The trolley of an 8 t overhead crane runs on rails along the tops of two girders. Something must catch it at each end of each rail if its limit switches fail.

Datum: the girder's top face, at the rail's end.

- The rail is 50.8 mm wide and 38.1 mm high, and ends at the datum.
- The trolley's rubber buffer is 125 mm in diameter, with its centre 208 mm up, in line with the rail. Its end is rounded by 20 mm, which leaves a flat face of 85 mm.
- Each buffer brings 0.6 kJ; allow a peak push of 25 kN.
- The girder's flange is 406 mm wide and goes on for 360 mm past the rail's end.
- The buffer's whole face must land on the stop.
- Make 48 a year, for a damp and dusty hall.

The push acts 208 mm above the girder, so the foot sees 25 × 0.208 = 5.2 kN m. A square box section of 127 mm with a 6.35 mm wall has a modulus of 1.12 × 10⁵ mm³, which gives 47 MPa in S355.

The 127 mm width also suits the buffer: 103 mm is flat between the tube's rounded corners, so the buffer's whole 85 mm face lands there with 9 mm to spare on each side, and the two side walls carry the push down to the weld. The buffer's upper edge is at 271 mm, and a tube of 305 mm leaves 34 mm above it.

A solid bar would be heavier for no use, and a welded bracket of plates would need several cuts and seams. This is one length of tube with two square saw cuts and a small cap, welded round its foot to the flange. Where the rail's end butts against the tube, the seam goes up and over the rail.

With its foot welded shut, a tube that is open at the top is a cup, which gathers damp and dust and rusts from within, where nobody sees it. So a 4.76 mm steel cap, 120 mm square, is welded on all round. Its corners are rounded by 8.5 mm, as sharp ones would reach the tube's outer edge; this leaves a ledge of 3.5 mm all round for the seam. With its cap the stop is 310 mm high.

The part in FreeCAD (millimetres):

```python
"""Trolley stop. It stands on z = 0, the girder's top face; the origin is the middle of its foot, 63.5 past the rail's end."""

import FreeCAD as App
import Part
from FreeCAD import Vector

INCH = 25.4
T5, T6 = 4.76, 6.35
TROLLEY_STOP = (5 * INCH, 5 * INCH, T6, 12)  # w, h, wall, r
TROLLEY_STOP_HIGH = 305
STOP_CAP, STOP_CAP_CORNER = 120, 8.5  # they leave a ledge of 3.5 on the tube's end for the seam


def rounded_box(w, h, r, length, z=0):
    """A box centred on the z axis, with its upright edges rounded."""
    box = Part.makeBox(w, h, length, Vector(-w / 2, -h / 2, z))
    upright = [e for e in box.Edges if e.BoundBox.ZLength > length / 2]
    return box.makeFillet(r, upright)


w, h, wall, r = TROLLEY_STOP
length = TROLLEY_STOP_HIGH

tube = rounded_box(w, h, r, length).cut(
    rounded_box(w - 2 * wall, h - 2 * wall, r - wall, length)
)

# the cap, welded on all round, keeps damp and dust out
cap = rounded_box(STOP_CAP, STOP_CAP, STOP_CAP_CORNER, T5, length)

result = tube.fuse(cap).removeSplitter()
Part.show(result)
```
